A truck's drive unit is turned about an upright axis by a small geared motor. This is the large gear, fixed to the drive unit.

- It lies on the gearbox's flat top and is clamped under the inner ring of a slewing bearing.
- Eight M10 bolts on a 186 mm circle pass through the stack.
- The gearbox has a spigot of 159.9 mm, 37 mm high. It centres this gear and must still enter the bearing by at least 15 mm.
- The bearing's fixed outer ring, 295 mm across, starts 3 mm above the inner ring's underside.
- The pinion's axis is 178.75 mm from the steering axis. The ratio should lie between 6 and 6.3.
- Nothing else stands within 160 mm of the axis at this level, except the pinion.
- Peak steering torque: 460 N m. The wheel's load, up to 17 kN, passes through the clamped faces.
- Light grease, indoors; 150 a year.

Module 2.5 fits the centre distance exactly: 123 and 20 teeth give 2.5 × 143 / 2 = 178.75 mm, and a ratio of 6.15.

The peak tooth force is 460 / 0.15375 = 3.0 kN. On 20 mm of face, with a form factor of 0.45, the root sees about 133 MPa. 42CrMo4 plate, bought tempered to 30 HRC, carries this without hardening after cutting, which could warp the ring.

The blank is laser-cut from 25 mm plate. Both faces are milled down to 20 mm, flat and parallel within 0.1 mm, because plate as rolled would bend the bearing's inner ring when the bolts are tightened. Bore and rim are milled in one setting, so the teeth run true to the 160 mm bore, and then it is hobbed. Eight 11 mm holes let the bolts through.

At 20 mm thick, it leaves 17 mm of the spigot for the bearing. The teeth reach 312.5 mm across, past the bearing's outer ring, and turn 3 mm beneath it.

The model, in CadQuery:

```python
"""Ring gear."""

import math
import cadquery as cq

GEAR_T = 20
RING_BORE = 160
INNER_PCD = 186
MODULE = 2.5
RING_TEETH = 123
BACKLASH = 0.15
CLEAR = {3: 3.4, 4: 4.5, 5: 5.5, 6: 6.6, 8: 9, 10: 11, 12: 13.5, 16: 17.5}


def sin(a):
    return math.sin(math.radians(a))


def cos(a):
    return math.cos(math.radians(a))


def spur(teeth):
    """An involute outline, 20 degrees, with a tooth on +x."""
    pitch = MODULE * teeth / 2
    base, root, tip = pitch * cos(20), pitch - 1.25 * MODULE, pitch + MODULE

    def involute(r):
        a = math.acos(base / r)
        return math.degrees(math.tan(a) - a)

    def half(r):
        return 90 / teeth - math.degrees(BACKLASH / 4 / pitch) + involute(pitch) - involute(r)

    def spot(k, r, way):
        a = 360 * k / teeth + way * half(r)
        return (r * cos(a), r * sin(a))

    outline = cq.Workplane("XY").moveTo(*spot(0, root, -1))
    for k in range(teeth):
        if k > 0:
            outline = outline.lineTo(*spot(k, root, -1))
        outline = (
            outline.threePointArc(spot(k, pitch, -1), spot(k, tip, -1))
            .lineTo(*spot(k, tip, 1))
            .threePointArc(spot(k, pitch, 1), spot(k, root, 1))
        )
    return outline.close()


gear = (
    spur(RING_TEETH)
    .extrude(GEAR_T)
    .faces(">Z")
    .workplane(origin=(0, 0, GEAR_T))
    .hole(RING_BORE)
    .polarArray(INNER_PCD / 2, 22.5, 360, 8)
    .hole(CLEAR[10])
)

result = gear
```
